- Sits between the inner rings of the two ball bearings in a robot's undriven wheel, and passes the axle nut's clamping force from one to the other.
- Bearings: 6203, bore 17, inner ring 24.4 across; their facing sides are 11 apart.
- Around it a second spacer, bore 35 and also 11 long, turns with the wheel. It is 39.8 across in the hub's 39.98 bore, so it can itself lie 0.09 off the axis.
- The wheel is put together first, bearings and spacers included. Only then is it pushed onto the fixed stub axle, 16.98 across with a 0.5 chamfer. Nobody can reach the part by then, so it mustn't drop out of line.
- Clamping force: 10 kN.
- Splash water may get past the wheel's cover.
- 400 a year.

As a plain tube this piece would drop onto the outer spacer and block the stub axle. So it has a collar halfway along, 34.2 across and 3 wide, inside the outer spacer's 35. Before assembly it can lie only 0.49 off the axis: 0.4 inside the outer spacer, and the outer spacer's own 0.09. The bore's 0.5 lead-in and the stub's own chamfer catch more than that.

Once on the stub, the 17.2 bore holds it within 0.11 of the axis, so the collar stays clear of the turning spacer.

The length is 11, like the outer spacer's, so that clamping doesn't load the balls sideways. The body is 22 across, well inside the 24.4 inner rings. Its chamfered end face has 100 mm², so 10 kN presses with 100 MPa. It is turned from 303 stainless bar, which needs no coating that could settle under the nut.

The part in FreeCAD (millimetres):

```python
"""Inner bearing spacer."""

import FreeCAD as App
import Part
from FreeCAD import Vector

LEAD = 0.5
HUB_GAP = 11
INNER_SPACER, SPACER_COLLAR = (17.2, 22), (34.2, 3)  # the collar holds the spacer within 0.49 of the axis until the stub is through
Z = Vector(0, 0, 1)


def section(profile):
    """The half section (r, z) of a round piece."""
    points = [Vector(r, 0, z) for r, z in profile]
    return Part.Face(Part.makePolygon(points + points[:1]))


TUBE_LEAD = 0.3

bore_r = INNER_SPACER[0] / 2
tube_r = INNER_SPACER[1] / 2
collar_r = SPACER_COLLAR[0] / 2
collar_bottom = (HUB_GAP - SPACER_COLLAR[1]) / 2
collar_top = (HUB_GAP + SPACER_COLLAR[1]) / 2

spacer = section([
    (bore_r + LEAD, 0),
    (tube_r - TUBE_LEAD, 0),
    (tube_r, TUBE_LEAD),
    (tube_r, collar_bottom),
    (collar_r, collar_bottom),
    (collar_r, collar_top),
    (tube_r, collar_top),
    (tube_r, HUB_GAP - TUBE_LEAD),
    (tube_r - TUBE_LEAD, HUB_GAP),
    (bore_r + LEAD, HUB_GAP),
    (bore_r, HUB_GAP - LEAD),
    (bore_r, LEAD),
]).revolve(Vector(0, 0, 0), Z, 360)

result = spacer
Part.show(result)
```
